This is the rotor shaft of a 0.75 kW motor that carries a gearbox's first pinion directly. Put y = 0 at the drive bearing's face on the gearbox side, positive toward the fan. Along the shaft sit:

- helical pinion, 12 mm bore, key 4 x 4 x 14: y = -50 to -32
- 17 mm lip seal: -17 to -10; stretched rubber oil flinger: -8 to -5
- 6204 bearing, 20 mm bore: 0 to 14; it locates the rotor
- rotor core, 24 mm bore: 65 to 177
- 6203 bearing, 17 mm bore: 189 to 201
- 17 mm lip seal: 203 to 209
- plastic fan, 14.8 mm bore, key 5 x 5 x 14: 222 to 240

The rotor runs at 1,400 rpm, either way, with a 0.25 mm air gap. At the estimated pull-out torque of 14 Nm, the teeth push sideways with 1,340 N at y = -41 and 460 N along the shaft. We build 3,000 a year.

Every part must slide on from one end or the other, so the diameters rise from both ends to a 26 mm collar between y = 14 and 65. It stops the drive bearing on one side and the rotor core on the other.

The pinion overhangs its bearing. At the relief groove beside the 20 mm seat the shaft is 16.6 mm, and 1,340 N × 37 mm gives about 110 MPa in bending. C45 bar takes that unhardened. It is turned, keyways are milled, the seal tracks are hardened, and only then are the seats ground, so that the rotor runs true in its 0.25 mm gap.

The core seat grips by 0.04 mm and the pinion seat by 0.02 mm. The pinion end starts with an 11.96 mm pilot, so the key enters before the grip. Pinion and drive bearing each sit between a shoulder and a circlip, and the fan between two circlips, so thrust is held both ways.

The rear seal track is 16.9 mm, so the 17 mm bearing passes it freely. Cones of 20° open both seals' lips.

The lips need tracks of at least 45 HRC, and plain C45 has only about 200 HB, so they would wear grooves in it and leak. Both tracks are therefore induction-hardened under the seals to 45 HRC or more, then plunge-ground. The front one's hard band ends about 5 mm short of the groove beside the 20 mm seat, where bending is highest.

The other relief grooves, DIN 509 E 1 x 0.2, leave a fillet 0.8 mm high. A 6203's own corner may be as small as 0.6 mm and would ride on that, so the groove beside the 17 mm bearing seat is DIN 509 E 0.6 x 0.2, with a fillet only 0.4 mm high.

CAD program (OpenSCAD, mm):

```openscad
// Motor shaft, along z. The drive bearing's face on the gearbox side, the brief's y = 0, lies at z = 154.

$fn = 96;

SLIP = 0.04;
SNUG = 0.01;
TIGHT = 0.04;
PINION_GRIP = 0.02;
TRACK = 0.1;  // a seal's track lies so far under the seat of the bearing that passes over it
EDGE = 0.5;  // chamfer on turned edges
RAMP = 1;  // slope from a pilot up to its seat
CENTRE_HOLE = 3;  // depth of a centre hole
RELIEF = 1;  // relief grooves DIN 509 E 1 x 0.2: radius
CORNER = 0.8;  // height over the seat, which a hub's chamfer clears
REAR_RELIEF = 0.6;  // the 6203's relief groove, DIN 509 E 0.6 x 0.2: radius
REAR_CORNER = 0.4;  // height over the seat, which that bearing's 0.6 mm corner clears
LIP_LEAD = 20;
PINION_WIDTH = 18;
B6204 = [20, 47, 14];
B6203 = [17, 40, 12];
CLIP12 = [12, 11.5, 1, 1.7];
CLIP15 = [15, 14.3, 1, 2.2];
CLIP20 = [20, 19, 1.2, 2.6];
GROOVE_PLAY = 0.1;  // of a clip in its groove
END_PLAY = 0.1;  // behind a clip that has no shim
KEY4 = [4, 4, 14, 2.5, 1.8];
KEY5 = [5, 5, 14, 3, 2.3];
MOTOR_SEAL = [17, 35, 7];
REAR_SEAL = [17, 28, 6];
MOTOR_CONE = 14.9;
FIRST_STAGE_Y = 113;
FRONT_BEARING_Y = 154;
REAR_BEARING_Y = 343;
CORE_Y = 219;
CORE_LENGTH = 112;
ROTOR_SEAT = 24;
ROTOR_COLLAR = 26;
FAN_Y = 376;
FAN_HUB = 18;

// Where a step meets its neighbour, as [radius, distance into the step].
function corner(d, beside, cone, height) =
    let (r = d / 2)
    beside < d - 1
        ? (is_undef(cone)
            ? [[r - EDGE, 0], [r, EDGE]]
            : [[cone / 2, 0], [r, (r - cone / 2) / tan(LIP_LEAD)]])
    : beside > d + 2 * (height + EDGE)
        ? [[r + height, 0], [r, height]]
    : [[r, d < beside && beside < d + 1 ? RAMP : 0]];

// A list of points without consecutive repeats.
function distinct(points) =
    [for (i = [0 : len(points) - 1]) if (i == 0 || points[i] != points[i - 1]) points[i]];

// A shaft's outside as [radius, z], from steps of [diameter, z at which it ends];
// a seal's track adds the diameter at which its cone begins,
// and a seat with its own size of relief groove adds the groove's height over the seat.
function stepped(start, steps) = distinct([
    for (i = [0 : len(steps) - 1])
        let (
            d = steps[i][0],
            low = i == 0 ? start : steps[i - 1][1],
            high = steps[i][1],
            before = i == 0 ? 0 : steps[i - 1][0],
            after = i == len(steps) - 1 ? 0 : steps[i + 1][0],
            height = is_undef(steps[i][3]) ? CORNER : steps[i][3],
            foot = corner(d, before, steps[i][2], height),
            head = corner(d, after, steps[i][2], height)
        )
        each concat(
            [for (p = foot) [p[0], low + p[1]]],
            [for (j = [len(head) - 1 : -1 : 0]) [head[j][0], high - head[j][1]]]
        )
]);

function isclose(a, b) = abs(a - b) < 1e-6;

// The centres of the relief grooves of one size at the foot of a shaft's shoulders.
function reliefs(profile, radius, height) = [
    for (i = [0 : len(profile) - 2])
        let (a = profile[i], b = profile[i + 1])
        if (isclose(abs(a[0] - b[0]), height) && isclose(b[1] - a[1], height))
            a[0] > b[0] ? [a[0], a[1] + radius] : [b[0], b[1] - radius]
];

// A hub comes on from the side toward, over a slip-fit pilot; its seat begins to grip here,
// once the key's flanks have entered.
function pilot_end(seat, toward) =
    seat[1] + toward * ((seat[2][2] - seat[2][0]) / 2 - RAMP);

PINION_Y = FIRST_STAGE_Y - PINION_WIDTH / 2;
MOTOR_KEYS = [
    [CLIP12[0], FIRST_STAGE_Y, KEY4],
    [CLIP15[0], FAN_Y + FAN_HUB / 2, KEY5]
];
// Both seals' tracks are induction-hardened under the seals to at least 45 HRC, then plunge-ground to size.
MOTOR_PROFILE = stepped(PINION_Y - 4, [
    [CLIP12[0] - SLIP, pilot_end(MOTOR_KEYS[0], -1)],
    [CLIP12[0] + PINION_GRIP, PINION_Y + PINION_WIDTH],
    [MOTOR_SEAL[0], FRONT_BEARING_Y - 3, MOTOR_CONE],
    [B6204[0] + SNUG, FRONT_BEARING_Y + B6204[2]],
    [ROTOR_COLLAR, CORE_Y],
    [ROTOR_SEAT + TIGHT, CORE_Y + CORE_LENGTH],
    [22, REAR_BEARING_Y],
    [B6203[0] + SNUG, REAR_BEARING_Y + B6203[2], undef, REAR_CORNER],
    [REAR_SEAL[0] - TRACK, FAN_Y - 4, CLIP15[0]],
    [CLIP15[0], FAN_Y + FAN_HUB + 4]
]);
MOTOR_GROOVES = [
    [CLIP12, PINION_Y - END_PLAY - CLIP12[2], -1],
    [CLIP20, FRONT_BEARING_Y - END_PLAY - CLIP20[2], -1],
    [CLIP15, FAN_Y - CLIP15[2], -1],
    [CLIP15, FAN_Y + FAN_HUB + 2 * END_PLAY, 1]
];

// Half section of a shaft with its relief grooves, and a 60 degree centre hole in each end.
module shaft(profile) {
    start = profile[0][1];
    end = profile[len(profile) - 1][1];
    r = CENTRE_HOLE * tan(30);
    difference() {
        polygon(concat(
            [[0, start + CENTRE_HOLE], [r, start]],
            profile,
            [[r, end], [0, end - CENTRE_HOLE]]
        ));
        for (size = [[RELIEF, CORNER], [REAR_RELIEF, REAR_CORNER]])
            for (p = reliefs(profile, size[0], size[1]))
                translate(p) circle(size[0]);
    }
}

// Half section of the groove of a circlip that begins at z;
// the clip bears on the wall that lies toward +1 or -1.
module groove(clip, z, toward) {
    start = z - (toward > 0 ? GROOVE_PLAY : 0);
    translate([clip[1] / 2, start])
        square([(clip[0] + 2 - clip[1]) / 2, clip[2] + GROOVE_PLAY]);
}

module make_key(key) {
    linear_extrude(key[1])
        hull()
            for (side = [-1, 1])
                translate([side * (key[2] - key[0]) / 2, 0]) circle(d = key[0]);
}

// Puts a key in its shaft, from the middle of its underside.
module on_shaft(d, z, key) {
    translate([d / 2 - key[3], 0, z]) rotate([0, 90, 0]) children();
}

difference() {
    rotate_extrude()
        difference() {
            shaft(MOTOR_PROFILE);
            for (place = MOTOR_GROOVES)
                groove(place[0], place[1], place[2]);
        }
    for (seat = MOTOR_KEYS)
        on_shaft(seat[0], seat[1], seat[2]) make_key(seat[2]);
}
```
